Cables and hoses feed a mast that rolls 500 mm back and forth on a truck. On each side three lines, up to 16 mm thick and at 16 mm pitch, roll over in a loop. Their lower run needs something to lie on.

Datum: the middle of the lower edge of the window through which the lines leave a steel bulkhead.

- The lines' fixed end is tied down 365 mm behind the bulkhead.
- Their moving end is 220 mm higher, and travels from 125 to 625 mm behind it.
- The mast's side passes 67 mm inboard, and a side wall stands 50 mm outboard.
- The carriage that bears the load, when drawn in, passes 33 mm inboard, from 385 mm behind the bulkhead on.
- A load that is drawn in comes to 495 mm behind the bulkhead.
- The lines weigh under 3 kg. A fitter may lean on the end with 200 N.
- Needed: 200 a year, for indoor use.

A plain shelf does this, so it is a length of 50 x 12 flat bar, sawn square and welded to the bulkhead by one end. S355 welds to the bulkhead without trouble, and the bar needs no tool, hole or bend.

Three lines at 16 mm pitch take up to 48 mm, which sets the 50 mm width. It leaves 42 mm to the mast, 8 mm to the load's carriage and 25 mm to the wall. The bar is 445 mm long. It carries the lines past their tie at 365 mm and still ends 50 mm short of a load that is drawn in. Its top lies level with the window's lower edge, so the lines cross no step.

The fitter's hand decides the thickness: 200 N × 445 mm / 1,200 mm³ = 74 MPa, and the end sinks about 4 mm. The weight of the lines hardly counts beside that.

With the mast out, the lines' moving end is 180 mm past the free end, and they bear on its upper edge. Left as sawn, that edge is sharp and would chafe the hoses, so it is rounded to a radius of 3 mm before the bar is welded on.

CAD program (CadQuery, mm):

```python
"""Chain tray. The welded end lies at z = 0; z runs back from the bulkhead and y up. The brief's datum is at y = 6, the middle of the top edge."""

import cadquery as cq

FRAME_X = 487
BAY_REAR = 735
LEG_T = 25
LEG_IN = FRAME_X - LEG_T
TRAY_X = 437
TRAY_T = 12
TRAY_END = 1180
TRAY_EDGE_R = 3  # the hoses bear on the free end's upper edge

w = 2 * (LEG_IN - TRAY_X)
t = TRAY_T
length = TRAY_END - BAY_REAR

result = (
    cq.Workplane("XY")
    .box(w, t, length, centered=(True, True, False))
    .edges(">Y and >Z")
    .fillet(TRAY_EDGE_R)
)
```
